- Locks the bottom of a meter enclosure's cover to a fixed ear. Swung by a gloved finger, outdoors, for decades.
- Datum: its pivot on the cover's face; x right, y up, mm.
- Pivot: rivet with a 5 mm shoulder. A spring washer under a 14.5 mm cup washer keeps the latch where it is set.
- Ear: horizontal, from x −47.5 to −16.5, its top at y −4.8 and underside at y −6. Its slot runs from x −42 to −22 and from 0.9 behind the cover's face to 2.1 in front.
- Shut, the latch rests on the ear and reaches through the slot. Below the ear it takes a 9.5 mm padlock shackle or a flat wire seal.
- Open, it must clear the ear so that the cover can swing out.
- 20,000 a year.

The latch is a flat lever of 1.21 mm stainless 304, blanked and bent in a progressive die, then tumbled. Stainless needs no coating to wear off at the pivot or in the slot, and the sheet has room in the 3 mm slot.

It swings 33° down to shut. The edge between pivot and tongue is cut so that it then lies flat on the ear, which is the stop. The tongue is 16 wide and drops through the 20 mm slot.

The 9.6 mm padlock hole then sits 16 below the pivot, with its top 5 below the ear. The 8.5 × 2.2 seal slot is cut at 33°, so it lies level just under the ear when shut. The weak spot is the web under the padlock hole, 1.5 mm wide, which takes the force if someone pries the latch up.

A 22 mm wide edge is bent out to 9 mm as a finger grip.

The part in build123d (millimetres):

```python
"""Latch. Shut, the edge between tongue and rivet lies on the hasp ear."""

from build123d import *

T, R = 1.52, 1.5  # defaults of bent(), not used here: the latch's sheet and inside bend radius are both LATCH_T
BOTTOM = -255
LATCH_T = 1.21
LATCH_AT = (32, BOTTOM + 6)
LATCH_END = 8
LATCH_SHUT = 33
PADLOCK_AT, PADLOCK_D = (-32, 1.7), 9.6  # 3/8 in shackle
SEAL_AT, SEAL_SLOT = (-31, 9.8), (8.5, 2.2)
GRIP_X, GRIP_Y, GRIP_H = (-36, -14), 19.5, 9
SHOULDER_D = 5


def bent(corners, t=T, r=R):
    """Section of a strip that is bent at the corners of its middle line, to one inside radius or one for each."""
    with BuildSketch() as section:
        with BuildLine():
            FilletPolyline(*corners, radius=[each + t / 2 for each in r] if isinstance(r, list) else r + t / 2)
        trace(line_width=t)
    return section.sketch


def rounded(*corners):
    """Outline through corners (x, y), or (x, y, radius) where it is round."""
    with BuildSketch() as outline:
        Polygon(*[corner[:2] for corner in corners], align=None)
        for x, y, radius in (corner for corner in corners if len(corner) == 3):
            fillet(outline.vertices().sort_by_distance((x, y, 0))[0], radius)
    return outline.sketch


low, high = [Vector(x, BOTTOM + LATCH_T - LATCH_AT[1]).rotate(Axis.Z, -LATCH_SHUT) for x in (-12, -25)]
top, tip = GRIP_Y - 2 * LATCH_T, -4.6
with BuildPart() as latch:
    with BuildSketch():
        add(rounded((GRIP_X[0], top), (-40.4, 6, 15), (-40, tip, 6), (-24.2, tip, 6), (-24.2, 4, 10), (high.X, high.Y, 0.7),
                    (low.X, low.Y, 1), (-14, -1, 1.5), (-4.6, -6.5), (4.2, 6.8), (GRIP_X[1], top)))
        Circle(LATCH_END)
        Circle(SHOULDER_D / 2 + 0.1, mode=Mode.SUBTRACT)
        with Locations(PADLOCK_AT):
            Circle(PADLOCK_D / 2, mode=Mode.SUBTRACT)
        with Locations(SEAL_AT):
            SlotOverall(*SEAL_SLOT, rotation=-LATCH_SHUT, mode=Mode.SUBTRACT)
    extrude(amount=LATCH_T)
    with BuildSketch(Plane.YZ.offset(GRIP_X[0])):  # finger grip
        add(bent([(top - 0.5, LATCH_T / 2), (GRIP_Y - LATCH_T / 2, LATCH_T / 2), (GRIP_Y - LATCH_T / 2, GRIP_H)], LATCH_T, LATCH_T))
    extrude(amount=GRIP_X[1] - GRIP_X[0])

result = latch.part
```
